Eight leads pass from a robot's cargo box through a slot in its plywood deck, with the electronics below. A raised rim round the slot must keep spilt drink out and hold a soft bung.

- Slot in the deck: 66 × 18 mm with round ends.
- Rear wall of the box: parallel to the slot, 15 mm from its centreline.
- Bung: 4 mm thick, 67 × 19 mm when free, pushed in from above. It mustn't fall through.
- Leads: 4 mm each, in a row on the centreline, 53 mm over all.
- Spill: one litre on a floor of 406 × 583 mm, robot level.
- Cargo may slide against it.
- The deck below can't take screws here.
- 50 a year.

A litre spread over that floor stands about 4 mm deep. The rim is 12 mm high: 8 mm up to the bung's ledge, twice the spill, and 4 mm for the bung itself, whose top then lies flush.

It is routed from 12 mm polycarbonate sheet, so the full height comes from the stock and no mould is needed. It is cut free last, in light passes.

The outside measures 74 × 26 mm. That leaves a 4 mm band on the deck for the silicone that bonds and seals it, and 2 mm to the rear wall. The seat is 66 × 18 mm, so the bung goes in squeezed by half a millimetre all round.

Below it the opening narrows to 62 × 14 mm. The 2 mm ledge stops the bung, and the row of leads still has more than 4 mm free at each end. The top edges are chamfered 0.5 mm.

The model, in build123d:

```python
"""Rear coaming. Clear rim bonded to the deck round its slot; the bung sits in its top, on a ledge."""

from build123d import *

DECK_SLOT = (66, 18)
BUNG_T = 4
COAMING_H, COAMING_WALL, COAMING_LEDGE = 12, 4, 2  # lifts the bung out of whatever is spilt
LID_EDGE = 0.5


def lead_way(more):
    """The deck's slot, wider by so much all round."""
    with BuildSketch() as way:
        SlotOverall(DECK_SLOT[0] + 2 * more, DECK_SLOT[1] + 2 * more)
    return way.sketch


outside, seat, throat = lead_way(COAMING_WALL), Pos(Z=COAMING_H) * lead_way(0), lead_way(-COAMING_LEDGE)
with BuildPart() as rim:
    extrude(outside, COAMING_H)
    extrude(throat, COAMING_H, mode=Mode.SUBTRACT)
    extrude(seat, -BUNG_T, mode=Mode.SUBTRACT)
    chamfer(rim.edges().group_by(Axis.Z)[-1], LID_EDGE)

result = rim.part
```
